- Job: inside a sealed scooter tube, this part carries the battery above the motor and takes the pull of the rod that holds the tube's ends on.
- Datum: tube axis, and the plane on top of three M3 standoffs. They stand on a 22.5 mm radius at 60°, 180° and 300°, are tapped 6.5 deep and take M3 × 8 button screws from above.
- On the axis, an M4 spacer nut, 7 across flats, slides through and must not turn.
- A disc spring, Ø16, pushes up on the underside with its rim: 130 N, 155 at most.
- On top lies a Ø36 foam ring under a 0.5 kg battery.
- Room: tube bore Ø55.4. A key reaches in to 25 mm from the axis at 0°. Wires pass at 120° and 240°, from 20 mm out.
- Dry air, 20,000 a year.

The load comes in at the middle and leaves at three points, with wires and a key to avoid between them. A flat three-armed plate does that, and one progressive die pierces and blanks it.

I use 3 mm 5052-H32. Each arm carries 155 / 3 = 52 N over the 14.5 mm from standoff to spring rim. With the arm about 20 mm wide there, the stress is 6 × 750 / (20 × 3²) = 25 MPa, far below yield.

Between the arms the edge draws in to 12 mm from the axis, which clears the key and the wires. The arms' corners are rounded by 3 mm, which gives them more room in the tube's bore.

The centre hole is 8.4 × 7.2 mm. Its long sides guide two flats of the 7 mm nut, so the nut slides but cannot turn, and the rod can be tightened from the far end. The screw holes are 3.4 mm.

CAD program (FreeCAD, mm):

```python
"""Pack plate. Bears the battery, and the springs that pull the centre rod."""

import math
import FreeCAD as App
import Part
from FreeCAD import Vector

POST_R = 22.5
POSTS = (60, 180, 300)
PLATE_T = 3
GUIDE_HOLE = (8.4, 7.2, 1.5)


def polar(r, angle):
    return Vector(r * math.cos(math.radians(angle)), r * math.sin(math.radians(angle)), 0)


def beside(angle, out, across):
    """A place that lies out from the axis at an angle, and then across, clockwise."""
    return polar(out, angle) + polar(across, angle - 90)


def circle_of(r, angles):
    """Places on a bolt circle."""
    return [polar(r, a) for a in angles]


def round_corners(solid, r):
    """Fillet the upright edges of a prism."""
    return solid.makeFillet(r, [e for e in solid.Edges if e.BoundBox.ZLength > PLATE_T / 2])


PLATE_EYE, PLATE_WAIST = 4.7, 12
PLATE_OUTLINE = [p for a in POSTS for p in (polar(PLATE_WAIST, a - 60), *[beside(a, POST_R + PLATE_EYE, side * PLATE_EYE) for side in (1, -1)])]

outline = Part.makePolygon(PLATE_OUTLINE + PLATE_OUTLINE[:1])
plate = round_corners(Part.Face(outline).extrude(Vector(0, 0, PLATE_T)), 3)

length, width, corner_r = GUIDE_HOLE
guide = Part.makeBox(length, width, PLATE_T, Vector(-length / 2, -width / 2, 0))
holes = [round_corners(guide, corner_r)]
holes += [Part.makeCylinder(1.7, PLATE_T, p) for p in circle_of(POST_R, POSTS)]

result = plate.cut(holes)
Part.show(result)
```
